Along each side of an overhead vehicle runs a dark trim piece between the white shell and a white outer fairing. It carries the fairing, and it has to hide a vertical seam in the shell 500 mm either side of the middle and the M4 button heads at ±522 mm.

Take y outward from the vehicle's centreline and z from the height of its noses. The shell's flat side is at y 335, ±635 mm long, from z -112 to 225. The fairing's open rim lies at y 362, ±550 mm long, from z -87 to 209, and is glued on. The shell's edges are rounded at 7 mm. Between the seams the shell comes off for service and takes the piece with it; the end caps beyond stay on, and their sides start 1.2 mm further in and fall back at 2.6 degrees. It should survive knocks from ladders and cleaning poles. Two per vehicle, 200 a year.

This is a shallow dish, 27 mm deep and about 1,260 x 330 mm at its open back. I vacuum form it from dark polycarbonate, which takes knocks well and needs no paint.

Its back reaches about 630 mm from the middle, so it covers both the seam and the screw heads, with 24 mm of depth inside for them. The front face is flat, 1,112 x 307 mm. That is only a few millimetres larger than the fairing's rim all round, so the rim lands on flat material just inside the rounded 7 mm edge.

I glue the piece only between the two seams, so that its ends lift off the caps with the side cover; there the rim hangs free, up to 7 mm off. The glued rim is 3 mm wide along the top and under 4 along the bottom, partly over the shell's rounded edge. That is the weak part of the joint, so the glue must run unbroken.

The part in build123d (millimetres):

```python
"""Band."""

import math
from build123d import *

SHELL_WALL = 3
SHELL_EDGE = 7
SHELL_SIDE = 335  # flat that carries the band
BAND_OUT = 362
BAND_ROWS = [(326, 656, -115, -14, 222), (338, 622, -107, 5, 220), (350, 589, -99, 25, 218), (BAND_OUT, 556, -91, 44, 216)]
BACK_FULL, BELLY_FULL = 1.9, 3.3  # exponents of the upper and the lower half of the ovals


def oval(y, half, bottom, tips, top):
    """Points round one section of the band. It is built on the side -y, so the brief's outward y is -y here."""
    points = []
    for k in range(48):
        c, s = -math.sin(k * math.pi / 24), math.cos(k * math.pi / 24)
        full, high = (BACK_FULL, top - tips) if s >= 0 else (BELLY_FULL, tips - bottom)
        reach = (abs(c) ** full + abs(s) ** full) ** (-1 / full)
        points.append(Vector(half * reach * c, -y, tips + high * reach * s))
    return points


def oval_body(rows, wall=0):
    """A smooth solid through oval sections; with a wall, the room inside it."""
    lofted = lambda grid: Solid.make_loft([Wire([Edge.make_spline(ring, periodic=True, parameters=list(range(len(ring) + 1)))]) for ring in grid])
    grid = [oval(*row) for row in rows]
    body = lofted(grid)
    skin = body.faces().filter_by(GeomType.BSPLINE)[0]

    def inside(point):
        normal = skin.normal_at(point)
        level = Vector(normal.X, 0, normal.Z)
        return point - level * (wall / level.length ** 2)
    return lofted([[inside(point) for point in ring] for ring in grid]) if wall else body


def band_body(wall=0, start=SHELL_SIDE):
    with BuildPart() as band:
        add(oval_body(BAND_ROWS, wall))
        if wall:
            split(bisect_by=Plane.XZ.offset(BAND_OUT - wall), keep=Keep.BOTTOM)
        fillet(band.faces().sort_by(Axis.Y)[0].edges(), SHELL_EDGE - wall)
        split(bisect_by=Plane.XZ.offset(start))
    return band.part


with BuildPart() as band:
    add(band_body())
    add(band_body(SHELL_WALL, SHELL_SIDE - 5), mode=Mode.SUBTRACT)

result = band.part
```
